This part hangs one wheel drive of an indoor serving robot under a 12 mm plywood deck, with the wheel axis 31 mm below the deck's underside. On its inboard side it takes a 36 mm gearmotor with a boss 22 across and 2.5 high and four M3 threads on a 28 mm circle. On its outboard side it takes a bearing housing with a 46 mm flange and three M3 clearance holes at 20 mm radius, one of them straight above the axis. A recess in the housing's foot, 34.4 across and 2 deep, leaves room for the heads of the motor's screws. The middle of the 120 mm wheel lies 42 mm outboard of the housing's foot and can see 80 N upward together with 80 N sideways at the floor; 20 are needed a year, and the drive must come off from below with its motor in place.

Motor and housing need two parallel faces square to the deck, so one bent angle does the job: the motor on the inside of the leg, the housing on the outside. At 20 a year, laser-cut and folded S235 needs no tooling.

The sheet is 3.04 mm. It swallows the 2.5 mm boss and gives the housing's screws five turns of M3 thread, so no nuts are needed behind the flange. The leg is 46 wide, like the flange. Beside the top tapped hole 43 mm of width remains, and the bending there is 80 × 80 + 80 × 43.5 = 9,900 N·mm, or about 150 MPa against a yield of 235.

The boss hole is 22.3, to centre the motor. The foot widens to 64 mm so that its four M5 screws sit 24 mm either side of the axis. The gearbox reaches only 18, so a key passes beside it. Zinc plating keeps off rust from wet floors.

The model, in FreeCAD:

```python
"""Motor bracket, drawn upside down: z = 0 is the deck's underside and z points down; x points inboard from the leg's outer face."""

import math
import FreeCAD as App
import Part
from FreeCAD import Vector

SIDES = (1, -1)
UP = Vector(0, 0, 1)
INBOARD = Vector(1, 0, 0)
BRACKET_T = 3.04
BEND_R = 3.2
CLEAR, CLOSE_M3 = {2.9: 3.2, 3: 3.4, 3.5: 3.8, 4: 4.5, 5: 5.5, 10: 10.5}, 3.2
WHEEL_D = 120
AXLE_Z = WHEEL_D / 2
HOUSING_SCREW_R = 20
MOTOR_RING = 28
BOSS_D = 22
BRACKET_W = 46
BRACKET_FOOT = 62
BRACKET_LEG = 50
BRACKET_PAD = (36, 64)
BRACKET_WINDOW_D = 26
BRACKET_HOLES = [(x, s * 24) for x in (34, 54) for s in SIDES]  # a key reaches them beside the gearmotor
DECK_Z = 91


def bolt_circle(radius, first, count=3):
    return [(radius * math.cos(a), radius * math.sin(a)) for a in (math.radians(first + 360 * k / count) for k in range(count))]


MOTOR_HOLES = bolt_circle(MOTOR_RING / 2, 45, 4)
HOUSING_HOLES = bolt_circle(HOUSING_SCREW_R, 30)


def bent_angle(foot, leg, sheet):
    """Section of a bent bracket: the heel at the origin, the foot along x, the leg along z."""
    c = BEND_R + sheet  # both bends share this centre
    outer = c - c * math.sqrt(0.5)
    inner = c - BEND_R * math.sqrt(0.5)
    heel = Part.Arc(Vector(0, 0, c), Vector(outer, 0, outer), Vector(c, 0, 0)).toShape()
    bend = Part.Arc(Vector(c, 0, sheet), Vector(inner, 0, inner), Vector(sheet, 0, c)).toShape()
    foot_end = Part.makePolygon([Vector(c, 0, 0), Vector(foot, 0, 0), Vector(foot, 0, sheet), Vector(c, 0, sheet)])
    leg_end = Part.makePolygon([Vector(sheet, 0, c), Vector(sheet, 0, leg), Vector(0, 0, leg), Vector(0, 0, c)])
    return Part.Face(Part.Wire([heel] + foot_end.Edges + [bend] + leg_end.Edges))


def edges_at(shape, x, z):
    """Edges whose centre lies at this x and z."""
    return [e for e in shape.Edges if abs(e.CenterOfMass.x - x) < 1e-3 and abs(e.CenterOfMass.z - z) < 1e-3]


def bent_motor_bracket():
    section = bent_angle(BRACKET_FOOT, BRACKET_LEG, BRACKET_T)
    section.translate(Vector(0, -BRACKET_W / 2, 0))
    bracket = section.extrude(Vector(0, BRACKET_W, 0))
    # the foot widens for its screws
    pad_x = BRACKET_FOOT - BRACKET_PAD[0]
    pad = Part.makeBox(*BRACKET_PAD, BRACKET_T, Vector(pad_x, -BRACKET_PAD[1] / 2, 0))
    bracket = bracket.fuse(pad).removeSplitter()
    corners = edges_at(bracket, BRACKET_T / 2, BRACKET_LEG) + edges_at(bracket, BRACKET_FOOT, BRACKET_T / 2)
    bracket = bracket.makeFillet(6, corners)
    bracket = bracket.makeFillet(3, edges_at(bracket, pad_x, BRACKET_T / 2))
    holes = [Part.makeCylinder(CLEAR[5] / 2, BRACKET_T, Vector(x, y, 0), UP) for x, y in BRACKET_HOLES]
    holes.append(Part.makeCylinder(BRACKET_WINDOW_D / 2, BRACKET_T, Vector(BRACKET_FOOT - BRACKET_PAD[0] / 2, 0, 0), UP))
    holes.append(Part.makeCylinder((BOSS_D + 0.3) / 2, BRACKET_T, BRACKET_FACE, INBOARD))
    return bracket.cut(holes)


BRACKET_FACE = Vector(0, 0, DECK_Z - AXLE_Z)

holes = [Part.makeCylinder(CLOSE_M3 / 2, BRACKET_T, BRACKET_FACE + Vector(0, -x, y), INBOARD) for x, y in MOTOR_HOLES]
holes += [Part.makeCylinder(1.5, BRACKET_T, BRACKET_FACE + Vector(0, -x, y), INBOARD) for x, y in HOUSING_HOLES]  # M3

result = bent_motor_bracket().cut(holes).removeSplitter()
Part.show(result)
```
